On a robot's turret, a corrugated cable conduit starts at an arched opening in an upright cast wall. Something has to hold the conduit's gland in that opening.

- Datum: the gland's centre, x forward and z up along the wall's outer face, in mm.
- The gland has an M36 thread. Its hexagon and its nut are 41 across flats, one on each side of whatever holds it, with a corner pointing along x.
- The opening reaches 36 forward of the gland. The only threads are two M5 beyond that edge, at x 58, z ±14.
- A welding cable, a gas hose and a control cable leave through the same opening, from about 28 behind the gland's centre. Their way stays free.
- The conduit swings with the arm and may pull 50 N straight out of the wall.
- Spatter and dust; painted like the turret.
- Yearly need: 400.

With threads on one side only, the part is a short cantilever across the opening. A flat plate is enough: 92 × 52 mm of 3 mm DC01, laser cut, tumbled and painted.

The 36.4 mm hole passes the gland's thread. The plate ends 24 mm behind that hole's centre, just covering the hexagon's corner at 23.7 mm, and 26 mm above and below it. Two 5.5 mm holes take the M5 screws, with 10 mm of plate beyond them to bear on the wall.

The worst section runs through those two holes, where 41 mm of width is left. A 50 N pull at 58 mm gives 2,900 / 61.5 = 47 MPa, which soft sheet steel bears easily. A fold for stiffness isn't needed.

CAD program (FreeCAD, mm):

```python
"""Conduit plate, lying flat: x forward, y up the wall and z out of it, its back on z = 0 and the gland's centre at (14, 290)."""

import FreeCAD as App
import Part
from FreeCAD import Vector

CLEAR = {3: 3.4, 4: 4.5, 5: 5.5, 6: 6.6, 8: 9, 10: 11, 12: 13.5}
CONDUIT_START, CONDUIT_PLATE, CONDUIT_SCREWS = (14, 290), (-10, 82, 264, 316, 3), [(72, 276), (72, 304)]  # x from, x to, y from, y to, thickness
CONDUIT_THREAD = 36

x0, x1, y0, y1, t = CONDUIT_PLATE
holes = [(CONDUIT_SCREWS, CLEAR[5]), ([CONDUIT_START], CONDUIT_THREAD + 0.4)]

plate = Part.makeBox(x1 - x0, y1 - y0, t, Vector(x0, y0, 0))
corners = [e for e in plate.Edges if e.BoundBox.ZLength > t / 2]
plate = plate.makeFillet(5, corners)

# round holes (points, diameter)
rounds = [Part.makeCylinder(d / 2, t + 2, Vector(x, y, -1)) for places, d in holes for x, y in places]

result = plate.cut(rounds)
Part.show(result)
```
